Link two servo joints of a robot's leg: the upright swing axis and the level lift axis, which crosses the leg 46 mm further out. Six legs a robot, 2,400 links a year.

Both joints offer the same faces: two 20 mm discs, 51 mm apart and centred on the leg's midline, each with four M2.5 threads on a 14 mm circle. The head of a centre screw, 5.6 mm across, stands in the middle. At each joint only one disc drives; the other runs free, and can slide 0.4 mm inward and 0.3 mm outward along its axis.

Both servo cases are 20 mm wide and end 10 mm beyond their axes, toward each other. The link turns ±45° about the first and ±80° about the second. A servo lead with a plug of 6.9 × 3.9 mm has to pass from one to the other near the midline.

Walking puts 11.9 N upward on the foot, 73 mm beyond the lift axis. A stalled servo gives 2.7 N m.

Two pairs of ears at right angles come out of one flat cross: two ears fold back over the swing servo, two forward round the lift servo. It needs four bends and no joint between two brackets.

The web has to miss both turning cases. Their corners sweep 14.1 mm from each axis, which leaves x = 14.1 to 31.9 mm; I put the web at 21.5 to 24, so a plug and its lead have room on both sides. The lead goes through a diamond window, 20.5 mm square with 5 mm corners.

Since only one disc of a pair drives, the load twists the web. I drew it in 2.5 mm 5052-H32 with 10 mm radii in the cross's corners, which leave limbs 9.4 mm wide round the window. In 2 mm sheet I estimate 91 MPa in walking against a yield of 193, but by the same sum a stalled servo gives 283 MPa, 47% over yield, and can leave the link bent. The stress falls with the square of the thickness, so 2.5 mm brings the stall down to 283 × (2 / 2.5)² = 181 MPa, 6% under yield, and walking to 58 MPa. Both are estimates, to be tested. The ears are 22 mm wide, with an 8 mm hole for the centre screw. Each pair is 51 mm apart inside, and since the free disc slides, the bends may leave 50.6 to 51.3 mm.

The model, in CadQuery:

```python
"""Hip bracket. A cross: two ears fold back over the swing servo, two forward round the lift servo."""

import cadquery as cq

THICK_SHEET = 2.5  # this link is folded from the thick sheet
M2_5 = 2.5
CLEAR = {M2_5: 2.9}
DISC_CIRCLE = 14
HORN_FACE, IDLER_FACE = 26, -25
FORK = HORN_FACE - IDLER_FACE
HIP_L = 46
EAR_W, EAR_HOLE, HIP_WEB, HIP_WAIST_R = 22, 8, 21.5, 10
HIP_WINDOW, HIP_WINDOW_R = 20.5, 5

DISC_HOLES = [(DISC_CIRCLE / 2, 0), (0, DISC_CIRCLE / 2), (-DISC_CIRCLE / 2, 0), (0, -DISC_CIRCLE / 2)]

half = FORK / 2 - THICK_SHEET


def bend(root, side):
    """The quarter turn from the web's +y edge to an ear that starts at x = root; side is where the web lies."""
    return (
        cq.Workplane("XZ", origin=(root, half, 0))
        .moveTo(side * 1.5 * THICK_SHEET, 0)
        .rect(THICK_SHEET, EAR_W)
        .revolve(90, (0, 0), (0, side))
    )


def ear(root, tip):
    """The ear on the +y side, with its bend and the holes by which it is screwed to a horn or an idler."""
    flat = (
        cq.Workplane("XZ", origin=(tip, FORK / 2 + THICK_SHEET, 0))
        .circle(EAR_W / 2)
        .extrude(THICK_SHEET)
        .moveTo((root - tip) / 2, 0)
        .rect(abs(root - tip), EAR_W)
        .extrude(THICK_SHEET)
        .pushPoints([(0, 0)])
        .circle(EAR_HOLE / 2)
        .pushPoints(DISC_HOLES)
        .circle(CLEAR[M2_5] / 2)
        .cutBlind(THICK_SHEET)
    )
    return flat.union(bend(root, 1 if tip < root else -1))


window = (
    cq.Workplane("YZ")
    .rect(HIP_WINDOW, HIP_WINDOW)
    .extrude(HIP_L)
    .edges("|X")
    .fillet(HIP_WINDOW_R)
    .rotate((0, 0, 0), (1, 0, 0), 45)
)

web = cq.Workplane("YZ", origin=(HIP_WEB, 0, 0))
bracket = (
    web.rect(2 * half, EAR_W)
    .extrude(THICK_SHEET)
    .union(cq.Workplane("YZ", origin=(HIP_WEB, 0, 0)).rect(EAR_W, 2 * half).extrude(THICK_SHEET))
    .edges("|X")
    .edges(cq.selectors.BoxSelector((0, -EAR_W / 2 - 1, -EAR_W / 2 - 1), (HIP_L, EAR_W / 2 + 1, EAR_W / 2 + 1)))
    .fillet(HIP_WAIST_R)
    .cut(window)
)

back = ear(HIP_WEB - THICK_SHEET, 0)
forward = ear(HIP_WEB + 2 * THICK_SHEET, HIP_L)
for way in (90, 270):
    bracket = bracket.union(back.rotate((0, 0, 0), (1, 0, 0), way))
for way in (0, 180):
    bracket = bracket.union(forward.rotate((0, 0, 0), (1, 0, 0), way))

result = bracket
```
